This nut drives a mill's saddle from a ball screw: 1,000 N, peaks of 1,500 N, among oil and chips. We need 2,000 a year. Datums are the drive-end face and the screw axis.

- Shaft: 15.6 mm crest, right-hand lead 4 mm. Its groove has two R1.25 arcs, centres ±0.035 mm at radius 8.04.
- Balls: 2.381 mm, three one-turn circuits, axial play at most 0.05 mm.
- Return plugs: 7.8 mm diameter, at 14 (underside), 20 (top) and 27 mm (rear), each midway between turns. Their R1.4 channels end proud of the groove.
- Wipers: 20.85 × 4.9 mm, one per end, each held by an M3 set screw from above, 2.5 mm in.
- Saddle block: on top, 14 mm above the axis. It covers the nut from 24 to 44 mm. Its two M6 screws enter 9.5 mm, at 36 mm, ±15 mm across; a second pair of tapped holes, at 8 mm, stays free.
- Grease: M8 × 1, front, at 29 mm.

Room: 50 long, 46 wide, 17 below the axis.

The balls need a hard track and the tapped holes a tough core, so the nut is 16MnCr5: milled square, bored and grooved, then case-hardened and lapped. It measures 44 × 40 × 28 mm.

The groove mirrors the shaft's, with its arc centres at radius 7.96 mm. Ignoring the helix angle, which lessens it, play is 2 × (√(0.119² − 0.08²) − 0.07) = 0.036 mm. The 16.5 mm bore clears the crest by 0.45 mm a side.

The 8 mm pockets leave 0.1 mm a side for adhesive. At their six mouths, a 12 mm wheel with an R1.4 rim grinds a lead-in, so that no steel edge catches the balls leaving a channel.

Each wiper seat is 21 mm across and 5 mm deep. The M6 threads are 11 mm deep, 1.5 mm past the screw. Drilling deeper would thin the 0.7 mm of steel beside the grease port. From that port a 1.5 mm passage opens at 31 mm, in an idle turn one lead beyond the last circuit.

CAD program (CadQuery, mm):

```python
"""Nut. Origin: on the axis, in the face toward the drive end."""

from math import atan, degrees, pi, radians, sqrt, tan
import cadquery as cq

LEAD, BALL_CIRCLE_D = 4, 16
FLANK_R, ARCH_OFFSET, ARCH_RISE = 1.25, 0.035, 0.04  # gothic arch: under 0.04 of axial play, about 50 degrees of contact under thrust
NUT_L, NUT_W, NUT_H, EDGE = 44, 40, 28, 0.4
BORE_D = 16.5
STEP_D = 21
STEP_L, STEP_R = 5, 0.8
BOLT_D, BOLT_PITCH, BOLT_DX, BOLT_DY = 6, 1, 28, 30  # four M6
BOLT_THREAD_L, BOLT_DRILL_L = 11, 12.5
SET_D = 3
SET_X = 2.5
PORT_D, PORT_PITCH, PORT_X = 8, 1, 29  # M8 x 1; the machine's DIN 71412 nipple or oil line closes it
PORT_THREAD_L, PORT_DRILL_L = 7.5, 9  # flat-bottomed
PASSAGE_D, PASSAGE_X = 1.5, 31  # it opens in the root of the idle turn beyond the last circuit
POCKET_D, POCKET_X = 8, 20
CIRCUITS = (-540, 0, 630)  # underside, top, rear
LEAD_IN_D, LEAD_IN_ANGLE, LEAD_IN_RISE = 12, 12, 0.25  # the wheel, its place, and its rise over the ball circle
CHANNEL_R = 1.4
PITCH_R = BALL_CIRCLE_D / 2
HELIX_ANGLE = degrees(atan(LEAD / (pi * BALL_CIRCLE_D)))
GROOVE_X = (POCKET_X + LEAD / 2) % LEAD  # the nut's groove passes over the top here
BOLT_HOLES = [((NUT_L + i * BOLT_DX) / 2, j * BOLT_DY / 2) for i in (-1, 1) for j in (-1, 1)]
SET_HOLES = [(SET_X, 0), (NUT_L - SET_X, 0)]
DRILL_POINT = tan(radians(20))  # height of a 140 degree point for each mm of radius
AXIS = cq.Plane(origin=(0, 0, 0), xDir=(0, 0, 1), normal=(1, 0, 0))


def screw(angle):
    """A move along the helix."""
    return cq.Location((LEAD * angle / 360, 0, 0), (1, 0, 0), angle)


def wind(section, start, end):
    """A section in the XZ plane, swept along the helix between two angles."""
    path = cq.Wire.makeHelix(LEAD, LEAD * (end - start) / 360, PITCH_R).moved(AXIS.location)
    return section.sweep(cq.Workplane(obj=path), isFrenet=True).val().moved(screw(start))


def groove_section():
    """The gothic arch."""
    centre_r = PITCH_R - ARCH_RISE
    half_w = FLANK_R - ARCH_OFFSET
    half_h = sqrt(FLANK_R**2 - ARCH_OFFSET**2)
    return (
        cq.Workplane("XZ")
        .moveTo(0, centre_r - half_h)
        .threePointArc((half_w, centre_r), (0, centre_r + half_h))
        .threePointArc((-half_w, centre_r), (0, centre_r - half_h))
        .close()
    )


def tapped_hole(d, pitch, thread_l, drill_l, point=DRILL_POINT):
    """A blind thread below z = 0, with its core hole and the drill's point."""
    core_r = (d - pitch) / 2
    return (
        cq.Workplane("XZ")
        .polyline([(0, 0), (0, -drill_l - core_r * point), (core_r, -drill_l), (core_r, -thread_l),
                   (d / 2, -thread_l), (d / 2, 0)])
        .close()
        .revolve(360, (0, 0, 0), (0, 1, 0))
        .val()
    )


DEFLECTOR_SEATS = [cq.Location((POCKET_X, 0, 0)) * screw(angle) for angle in CIRCUITS]
MOUTH = (
    cq.Location((-LEAD / 2, 0, 0))
    * screw(LEAD_IN_ANGLE)
    * cq.Location((0, 0, PITCH_R + LEAD_IN_RISE), (0, 0, 1), HELIX_ANGLE)
)
WHEEL = cq.Location((0, 0, CHANNEL_R - LEAD_IN_D / 2), (0, 1, 0), 90)  # the lead-in's centre and axis, from the mouth
LEAD_INS = [
    seat * cq.Location((0, 0, 0), (0, 0, 1), side) * MOUTH * WHEEL
    for seat in DEFLECTOR_SEATS
    for side in (0, 180)
]

bolt_hole = tapped_hole(BOLT_D, BOLT_PITCH, BOLT_THREAD_L, BOLT_DRILL_L)
port = tapped_hole(PORT_D, PORT_PITCH, PORT_THREAD_L, PORT_DRILL_L, point=0)

bore = (
    cq.Workplane("XY")
    .lineTo(0, STEP_D / 2)
    .lineTo(STEP_L - STEP_R, STEP_D / 2)
    .tangentArcPoint((STEP_R, -STEP_R))
    .lineTo(STEP_L, BORE_D / 2)
    .lineTo(NUT_L - STEP_L, BORE_D / 2)
    .lineTo(NUT_L - STEP_L, STEP_D / 2 - STEP_R)
    .tangentArcPoint((STEP_R, STEP_R))
    .lineTo(NUT_L, STEP_D / 2)
    .lineTo(NUT_L, 0)
    .close()
    .revolve(360, (0, 0, 0), (1, 0, 0))
)

turn = wind(groove_section(), -90, 270)
groove = cq.Workplane("XY").newObject(
    [turn.moved(cq.Location((GROOVE_X + n * LEAD, 0, 0))) for n in range(NUT_L // LEAD)]
)
pockets = cq.Workplane("XY").newObject(
    [cq.Solid.makeCylinder(POCKET_D / 2, NUT_W / 2).moved(seat) for seat in DEFLECTOR_SEATS]
)
lead_ins = cq.Workplane("XY").newObject(
    [cq.Solid.makeTorus(LEAD_IN_D / 2 - CHANNEL_R, CHANNEL_R).moved(place) for place in LEAD_INS]
)
bolt_holes = cq.Workplane("XY").newObject(
    [bolt_hole.moved(cq.Location((x, y, NUT_H / 2))) for x, y in BOLT_HOLES]
)
set_holes = cq.Workplane("XY").pushPoints(SET_HOLES).circle(SET_D / 2).extrude(NUT_H / 2)
port_hole = cq.Workplane(obj=port.moved(cq.Location((PORT_X, -NUT_W / 2, 0), (1, 0, 0), 90)))
passage = (
    cq.Workplane("XZ", origin=(PASSAGE_X, -NUT_W / 2, 0))
    .circle(PASSAGE_D / 2)
    .extrude(-NUT_W / 2)
)

nut = (
    cq.Workplane("XY")
    .box(NUT_L, NUT_W, NUT_H, centered=(False, True, True))
    .edges("|Z")
    .chamfer(EDGE)
    .faces("<Z or >Z")
    .edges()
    .chamfer(EDGE)
    .cut(bore)
    .cut(groove)
    .cut(pockets)
    .cut(lead_ins)
    .cut(bolt_holes)
    .cut(set_holes)
    .cut(port_hole)
    .cut(passage)
)

result = nut
```
